The robot's arms end in plain hands without fingers. They have to survive punches into asphalt during falls, and up to 2 kg is strapped to them.

Positions are from the forearm's end face, with positive outward.

- Forearm end: round, 46 mm diameter, edge rounded 4 mm, with a 20 mm hole in its end face.
- A tape band starts 18 mm back from the end face and must stay uncovered.
- The hand's far end: no more than 75 mm out, so that the load's lever stays short.
- A strap must not slip off over the far end.
- Load: 20 N in any direction, plus falls.
- Both arms use the same part, 200 a year in all.

Falls decide the material. Natural rubber takes a blow on asphalt that would crack a hard shell, and moulding forms the whole hand in one piece.

The hand is a 66 mm ball whose far end lies 68 mm out. It narrows to 54 mm at the neck, so a strap tied there can't slide off over the ball.

A cuff reaches 16 mm back over the forearm, 2 mm short of the tape. Its bore opens from 46.2 to 46.6 mm, which leaves room for adhesive and lets the mould's core out. The bond covers about 1,700 mm² of the forearm's straight side, so a straight 20 N pull puts only about 0.01 MPa on it.

A hollow from the wrist side, 28 mm wide and tapering to 24, runs 51 mm deep. It saves weight at the end of the arm and avoids a thick lump that would cure slowly. The tip keeps 17 mm of solid rubber.

The part in build123d (millimetres):

```python
"""Fist."""

import math
from build123d import *

Z = Vector(0, 0, 1)
FOREARM = 338
FOREARM_ROWS = [(46, -25, 25, -40, 0, 3), (85, -27, 27, -42, 8, 2.6), (140, -26, 26, -41, 11, 2.2), (190, -23, 23, -38, 8, 2), (230, -23, 23, -38, 8, 2), (270, -23, 23, -38, 8, 2)]
WRIST_D = 46
FIST_D = 66


def point(frame, p):
    return (frame * Pos(Vector(p))).position


def way(frame, v):
    return point(frame, v) - frame.position


def chamfered(profile):
    """The corners of a profile of (r, z) and (r, z, chamfer)."""
    corners = []
    for before, (r, z, *size), after in zip(profile[-1:] + profile[:-1], profile, profile[1:] + profile[:1]):
        here = Vector(r, z)
        corners += [here + (Vector(*p[:2]) - here).normalized() * size[0] for p in (before, after)] if size else [here]
    return [(p.X, p.Y) for p in corners]


def turned(profile, at=Location(), mode=Mode.ADD):
    """Revolves a profile about the z axis of a place, in the part being built."""
    with BuildSketch(Plane.XZ) as s:
        Polygon(*chamfered(profile), align=None)
    revolve((at * s.sketch).faces(), Axis(at.position, way(at, Z)), mode=mode)


WRIST = FOREARM_ROWS[-1][0]
FIST_CENTRE = FOREARM - WRIST - FIST_D / 2


def fist_room():
    with BuildPart() as p:
        turned([(0, 0), (14, 0), (12, FIST_CENTRE + 16, 5), (0, FIST_CENTRE + 16)])
    return p.part


r, cuff, centre = FIST_D / 2, WRIST_D / 2 + 3, FIST_CENTRE
with BuildPart() as p:
    with BuildSketch(Plane.XZ):
        with BuildLine():
            neck, tip = (cuff + 1, centre - math.sqrt(r**2 - (cuff + 1) ** 2)), (0, centre + r)
            Polyline(tip, (0, 0), (WRIST_D / 2 + 0.1, 0), (WRIST_D / 2 + 0.3, -16), (cuff, -16), neck)
            ThreePointArc(neck, (r, centre), tip)
        make_face()
    revolve(axis=Axis.Z)
    add(fist_room(), mode=Mode.SUBTRACT)

result = p.part
```
